This is the shaft that releases an oil breaker when its heat sensors push. Measure along it from the mechanism's mid-plane.

It turns in 6 mm holes in three steel plates, each 3 mm thick: at -29 to -26, 26 to 29 and 229 to 232. A latch, 6 mm thick with a 6 mm bore, sits at 5.3, is slid on from the negative end, and gets a 2 mm cross pin parallel to its load. Until release, the latch pulls the shaft sideways with up to 200 N. A flat paddle is held by M4 screws at 66, 120 and 174, square to the latch's pin. The sensors push it with 10 N, 36 mm from the axis and as far along as 201. Release comes at 4° of turn, so twist in the shaft spoils the setting. Make 1,000 a year.

The paddle wants a flat and the plates want journals, so I start from 8 mm square bright bar and turn its ends to just under 6 mm. The square runs from 29.2 to 228.8, between the last two plates, with 0.2 mm of end play at each shoulder. The long round end passes through the first two plates, and lets the latch slide on.

That end is the weak spot. With 200 N between plates 55 mm apart, it bends with 2.6 N m at the latch, where the 2 mm pin hole cuts the section down: about 300 MPa. Mild steel would yield, so the bar is C45.

The sensors' push is 0.36 N m. From the farthest one to the latch, the shaft twists by some 0.13°, little against 4°.

The M4 holes are tapped right through the square. They and the pin hole are drilled in one jig, since the angle between paddle and latch sets the release.

CAD program (OpenSCAD, mm):

```openscad
// Trip bar. It lies along z, with z = 0 in the mechanism's mid-plane.
// z runs against the brief's measure: the latch, at 5.3 there, is at z = -5.3 here.

$fn = 96;

TRIP_SQUARE = 8;
TRIP_END_D = 6;
PADDLE_SCREW_YS = [66, 120, 174];
SIDE_GAP = 26;
SIDE_T = 3;
END_PLATE_Y = 229;
ROLLER_T = 5;
CRADLE_T = 4;
LATCH_PIN_D = 2;
SIDE_OUT = SIDE_GAP + SIDE_T;
JOURNAL_ZS = [-SIDE_OUT - 0.2, 0.2 - END_PLATE_Y];

WASHER_T = 0.8;  // M4
ROLLER_Y = CRADLE_T / 2 + WASHER_T + ROLLER_T / 2;

near = JOURNAL_ZS[0];
far = JOURNAL_ZS[1];

// A round bar from z0 to z1, its end edges rounded to radius r.
module round_bar(d, z0, z1, r) {
    rotate_extrude()
        intersection() {
            offset(r = r) offset(delta = -r)
                translate([-d / 2, z0]) square([d, z1 - z0]);
            translate([0, z0 - 1]) square([d, z1 - z0 + 2]);
        }
}

difference() {
    union() {
        round_bar(TRIP_END_D - 0.06, far - 4, SIDE_OUT, 0.5);
        translate([-TRIP_SQUARE / 2, -TRIP_SQUARE / 2, far])
            cube([TRIP_SQUARE, TRIP_SQUARE, near - far]);
    }

    // paddle screws
    for (y = PADDLE_SCREW_YS)
        translate([0, 0, -y])
            rotate([0, 90, 0])
                cylinder(d = 4, h = 2 * TRIP_SQUARE, center = true);

    // latch pin
    translate([0, 0, -ROLLER_Y])
        rotate([90, 0, 0])
            cylinder(d = LATCH_PIN_D, h = 2 * TRIP_SQUARE, center = true);
}
```
